At the back of a motor's stator, eight coils turn round the ends of the steel poles. This part keeps the wire off the steel and the rotor, and carries a small circuit board. Heights count from the stack's end face.

- Poles: eight at 45°, 6.2 wide plus a 0.25 coat each side. The slots lie between octagon flats 19.2 and 25.3 from the axis.
- Coils: 0.8 mm wire, built up to 4.5 high, wound by a needle through the slot mouths.
- Wires link every second coil and must stay out of the needle's way. One passes under the board, 22.5° to the left of the top as seen from the back.
- Board: 0.8 thick, lying at 6, with 1.9 holes at radius 25.76, 22.5° either side of the top.
- Bell round it: hub radius 18.3, outer flats at 26.4, floor at 9.2.
- At the top a cable socket's legs stand on it, 25.85 out.
- Flame-retardant.
- 200,000 a year.

PA6 V0 insulates, resists flame and moulds in thin walls. The part opens on the face that lies on the stack, with 0.5° draft on rim and lips, so the mould needs no slides.

Each pole end gets a saddle 6.7 wide and 1 high, rounded R0.8 so the wire bends without a sharp corner. A lip inside and a rim outside, both 0.8 thick and 6 high, hold the coil: 1 of saddle and 4.5 of wire leave 0.5 spare.

Eight posts of 2.4 stand between the poles. Their tapered tips reach 3 into the slots' outer corners and centre the part, well away from the mouths. On top, six posts carry 1.8 pegs, 2.4 high, that lead the links round outside the needle's path. The other two pass through the board and are heat-staked to heads 3 across. The program draws them staked; the mould makes them as plain 1.8 pegs, 3.6 high, which pass the board's holes and leave no undercut. Beside one of these the rim dips 1.6, so the link there gets out under the board.

The part in build123d (millimetres):

```python
"""Rear insulator. Six pegs lead the links from coil to coil, and two are heat-staked over the board. The rim dips where a link passes under the board."""

from math import cos, radians, tan
from build123d import *

MOULD_DRAFT = 0.5
STEP_DRAFT = 5
POLES = 8
YOKE = 25.3
SHOE = 19.2
POLE_W = 6.2
POLE_ANGLE = 360 / POLES
POLE_R = (YOKE + SHOE) / 2
LINED = 0.25
WALL, SADDLE_H, SADDLE_R, LIP_H, LIP_W = 0.8, 1, 0.8, 6, 12.6
POST_OUT, POST_D, POST_DOWN, PEG_D, PEG_H, STAKE_D, STAKE_H, DIP_R, DIP_H = 23.8, 2.4, 3, 1.8, 2.4, 3, 1, 7, 1.6
EYE_W, COIL_W = POLE_W + 2 * LINED, YOKE - SHOE - 2 * LINED
RING_IN, RING_OUT = YOKE - LINED, YOKE - LINED + WALL
BOARD_T = 0.8
POST_PLACES = PolarLocations(POST_OUT / cos(radians(POLE_ANGLE / 2)), POLES, 90 - POLE_ANGLE / 2).locations  # the first two carry the board
ON_BASE = (Align.CENTER, Align.CENTER, Align.MIN)


def lean(height, angle):
    return height * tan(radians(angle))


def drafted(sketch, start, end, angle):
    """A sketch extruded from one height to another, its sides leaning in by the draft angle."""
    base = Plane.XY.offset(start)
    with BuildPart() as prism:
        extrude(base * sketch, amount=end - start, dir=(0, 0, 1))
        draft(prism.faces().filter_by(Plane.XY, reverse=True), base, angle if end > start else -angle)
    return prism.part


def octagon(to_flat):
    with BuildSketch() as shape:
        RegularPolygon(to_flat, POLES, major_radius=False, rotation=POLE_ANGLE / 2)
    return shape.sketch


def insulator(dips=()):
    """Carries the coil ends; z = 0 lies on the stack, and the posts' tips centre it in the corners of the slots."""
    with BuildSketch() as rim:
        add(octagon(RING_OUT))
        add(octagon(RING_IN), mode=Mode.SUBTRACT)
        with Locations(*POST_PLACES):
            Rectangle((POST_D + WALL) / 2, PEG_D, align=(Align.MIN, Align.CENTER))
    with BuildSketch() as lip, Locations((SHOE + LINED - WALL / 2, 0)):  # keeps the coil from the rotor
        Rectangle(WALL, LIP_W)
    with BuildPart() as saddle:
        with BuildSketch(Plane.YZ.offset(POLE_R)) as section:
            Rectangle(EYE_W, SADDLE_H, align=(Align.CENTER, Align.MIN))
            fillet(section.vertices().group_by(Axis.Y)[-1], SADDLE_R)
        extrude(amount=(COIL_W + WALL) / 2, both=True)
    with BuildPart() as frame:
        add(drafted(rim.sketch, 0, LIP_H, MOULD_DRAFT))
        for place in dips:
            with Locations(place * Pos(0, 0, LIP_H - DIP_H)):
                Cone(DIP_R - DIP_H, DIP_R, DIP_H, align=ON_BASE, mode=Mode.SUBTRACT)
        with PolarLocations(0, POLES):
            add(saddle.part)
            add(drafted(lip.sketch, 0, LIP_H, MOULD_DRAFT))
        with Locations(*POST_PLACES):
            Cone(POST_D / 2, POST_D / 2 - lean(LIP_H, MOULD_DRAFT), LIP_H, align=ON_BASE)
            Cone(POST_D / 2, POST_D / 2 - lean(POST_DOWN, STEP_DRAFT), POST_DOWN, rotation=(180, 0, 0), align=ON_BASE)
    return frame.part


head_d = STAKE_D  # as staked; PEG_D gives the plain pegs to mould, with the same volume

with BuildPart() as frame:
    add(insulator(dips=POST_PLACES[1:2]))
    with Locations((0, 0, LIP_H)), Locations(*POST_PLACES[2:]):
        Cylinder(PEG_D / 2, PEG_H, align=ON_BASE)
    with Locations((0, 0, LIP_H)), Locations(*POST_PLACES[:2]):
        Cylinder(PEG_D / 2, BOARD_T, align=ON_BASE)
        with Locations((0, 0, BOARD_T)):
            Cylinder(head_d / 2, STAKE_H * (STAKE_D / head_d) ** 2, align=ON_BASE)

result = frame.part
```
